Two of these, facing each other, pinch small packs out of a bin.

Datum: the lower end of the finger's stem, and the stem's flat face on the grip side.

- The stem's face is 8.2 mm wide, between two cheeks 2 mm high. Two 2.9 mm holes go through the stem, 5 mm thick there, at 6 and 12 mm above its end. M2.5 × 8 screws come from the far side.
- With the gripper shut, the face stands 20 mm from the plane where the two tips meet.
- The tip must end 30 mm below the stem.
- When the finger yields, the stem slides up by as much as 8 mm. The underside of the finger's housing then stands 16 mm above the stem's end, and the tip must stay below it.
- Grip: 130 N, 4 mm above the tip's end, pushing towards the stem's side, at every pick.
- The very ends must meet first, also under full grip, so that thin sachets are held.
- It slides between packs and scrapes along bin floors.
- 6,000 a year; a wearing part, changed by hand.

A narrow blade cranked inward by 17 mm is a strip with two bends; its own 3 mm make up the 20. It is laser-cut from 3 mm 42CrMo4, tumbled to round its edges, bent while soft, tapped, then hardened to 42 HRC against scraping, and blackened.

It lies on the stem's grip side, so the grip presses it against the stem's end. The screws hold its upper end down, with 130 × 26 / 6 = 560 N at most. The cheeks keep its 8 mm width straight. From the stem's end the grip has a lever of 26 mm: 130 × 26 / 12 mm³ = 280 MPa, well within hardened steel.

Under that load the blade's end turns by about 0.9°. So the straight last 8.6 mm toe in by 1.5°, which leaves 0.6° for what gives behind the blade; a test under full grip must show that the ends still touch first.

The end narrows to 6 mm, to slip between packs. Square edges, as the laser leaves them, could cut sachets and hands: all the blade's outer edges are rounded to at least 0.3 mm before it is hardened. So the two tips first touch 0.3 mm above their ends. The M2.5 threads are in the blade itself: the screws pass 5 mm of stem and use its whole 3 mm, and no nut stands in the grip.

The part in build123d (millimetres):

```python
"""Fingertip. The stem's lower end is at z = 198 and its face on the grip side at x = 5; z runs down to the tip's end, and the other tip lies towards -x."""

import math
from build123d import *

JAW_SHUT = 1
FINGER_X = 16
SLIDE_X = 5
TIP_T, TIP_W, TIP_END_W, TIP_TOP, TIP_ANGLE, TIP_PAD, TIP_TOE, TIP_END, TIP_SCREWS = 3, 8, 6, 182.5, 50, 12, 1.5, 228, (186, 192)
TIP_BEND = 6  # inner radius
BASE = (Align.CENTER, Align.CENTER, Align.MIN)
HANG = (Align.CENTER, Align.CENTER, Align.MAX)


def across(x, points):
    """Places on a face at x that looks along +x, from (y, z)."""
    return [Plane((x, y, z), (0, 1, 0), (1, 0, 0)).location for y, z in points]


def bore_across(places, d, depth, align=BASE):
    with Locations(*places):
        Cylinder(d / 2, depth, align=align, mode=Mode.SUBTRACT)


TIP_HOLES = across(SLIDE_X, [(0, z) for z in TIP_SCREWS])


def sheet_section(plane, corners, thickness, radius):
    """Cross-section of sheet that is bent at that inner radius; corners lie in its middle."""
    with BuildLine() as middle:
        FilletPolyline(*corners, radius=radius + thickness / 2)
    path = middle.wire()
    across = Plane(path @ 0, (0, 0, 1), path % 0) * Edge.make_line((0, -thickness / 2), (0, thickness / 2))
    return plane * Sketch(Shell.sweep(across, path).faces()).clean()


TIP_X, TIP_POINT = SLIDE_X - TIP_T / 2, JAW_SHUT - FINGER_X + TIP_T / 2
TIP_HEEL = TIP_POINT + TIP_PAD * math.tan(math.radians(TIP_TOE))
TIP_CORNERS = [(TIP_X, TIP_TOP), (TIP_X, TIP_END - TIP_PAD - (TIP_X - TIP_HEEL) / math.tan(math.radians(TIP_ANGLE))), (TIP_HEEL, TIP_END - TIP_PAD), (TIP_POINT, TIP_END)]
TIP_TAPER = 7
TIP_EDGE = 0.3  # the least rounding of all outer edges, tumbled before the blade is bent and hardened

with BuildPart() as tip:
    extrude(sheet_section(Plane.XZ, TIP_CORNERS, TIP_T, TIP_BEND), TIP_W / 2, both=True)
    with BuildSketch(Plane.YZ):
        Polygon((TIP_W / 2, TIP_END - TIP_TAPER), (TIP_W / 2, TIP_END + TIP_TAPER), (TIP_END_W - TIP_W / 2, TIP_END + TIP_TAPER), align=None)
        mirror(about=Plane.YZ)
    extrude(amount=-2 * FINGER_X, mode=Mode.SUBTRACT)
    ends = tip.faces().sort_by(Axis.Z)  # across the blade only its two ends have edges; the bends run smoothly into the flats
    fillet([*tip.edges().filter_by(Axis.Y, reverse=True), *ends[0].edges().filter_by(Axis.Y), *ends[-1].edges().filter_by(Axis.Y)], TIP_EDGE)
    bore_across(TIP_HOLES, 2.5, TIP_T, HANG)

result = tip.part
```
